A spring plunger's steel sleeve needs closing at its outer end. The sleeve is tapped M10 × 1 to 10 mm deep, and its mouth opens in a 90° cone to 12 mm across.

The closure carries a coil spring of 8.6 mm outside diameter, pressing with 37 to 86 N, on a face 8 mm in from the sleeve's end. That depth sets the spring's preload, so it must come out the same after every refit. The plunger's 5 mm stem also strikes this face at the end of its travel.

Mechanics take it out from the front with a hand key to clean and grease the plunger. It may stand no more than 1 mm out of the sleeve, in coolant mist. We need 200 a year.

Repeatable depth comes from a 90° head that seats in the sleeve's cone, not from counting turns. The inner face then always lies 8 mm in. The head keeps a 0.3 mm land outside the sleeve, with its edge rounded.

At 86 N the load is trivial for M10 × 1, so free-cutting steel is enough, turned from bar and zinc plated against the mist. A neck 8.4 mm in diameter and 1.5 mm wide lets the threading tool run out behind the head.

The key is a 5 mm hexagon, broached 3 mm deep. Its pilot hole goes 1.3 mm deeper before the drill point, to take the broach's chips. Below the point 2.5 mm of solid steel remains to take the stem's blows.

CAD program (CadQuery, mm):

```python
"""End plug."""

from math import cos, radians, tan
import cadquery as cq

LEAD_IN = 0.3  # chamfer where a piece enters
CAP_D, CAP_LAND, CAP_EDGE = 12, 0.3, 0.2
CAP_L = 8
CAP_THREAD = 10
CAP_RELIEF_D, CAP_RELIEF_W, CAP_CHAMFER = 8.4, 1.5, 0.8
KEY_AF, KEY_PLAY, KEY_DEPTH, KEY_PILOT_DEPTH = 5, 0.04, 3, 4  # for a 5 mm hexagon key
CAP_HEAD = (CAP_D - CAP_THREAD) / 2
DRILL_POINT = 118


def point_length(d):
    """Height of a drill's cone."""
    return d / 2 / tan(radians(DRILL_POINT / 2))


r, c, neck = CAP_THREAD / 2, CAP_CHAMFER, CAP_HEAD + CAP_RELIEF_W
plug = (
    cq.Workplane("XZ")
    .polyline([
        (KEY_AF / 2 + LEAD_IN, -CAP_LAND), (CAP_D / 2, -CAP_LAND), (CAP_D / 2, 0), (r, CAP_HEAD),
        (CAP_RELIEF_D / 2, CAP_HEAD), (CAP_RELIEF_D / 2, neck), (r, neck), (r, CAP_L - c), (r - c, CAP_L),
        (0, CAP_L), (0, KEY_PILOT_DEPTH + point_length(KEY_AF)), (KEY_AF / 2, KEY_PILOT_DEPTH),
        (KEY_AF / 2, LEAD_IN - CAP_LAND),
    ])
    .close()
    .revolve(360, (0, 0, 0), (0, 1, 0))
    .faces("<Z")
    .edges(cq.selectors.RadiusNthSelector(-1))
    .fillet(CAP_EDGE)
)
key = (
    cq.Workplane("XY", origin=(0, 0, -CAP_LAND))
    .polygon(6, (KEY_AF + KEY_PLAY) / cos(radians(30)))
    .extrude(KEY_DEPTH)
)

result = plug.cut(key)
```
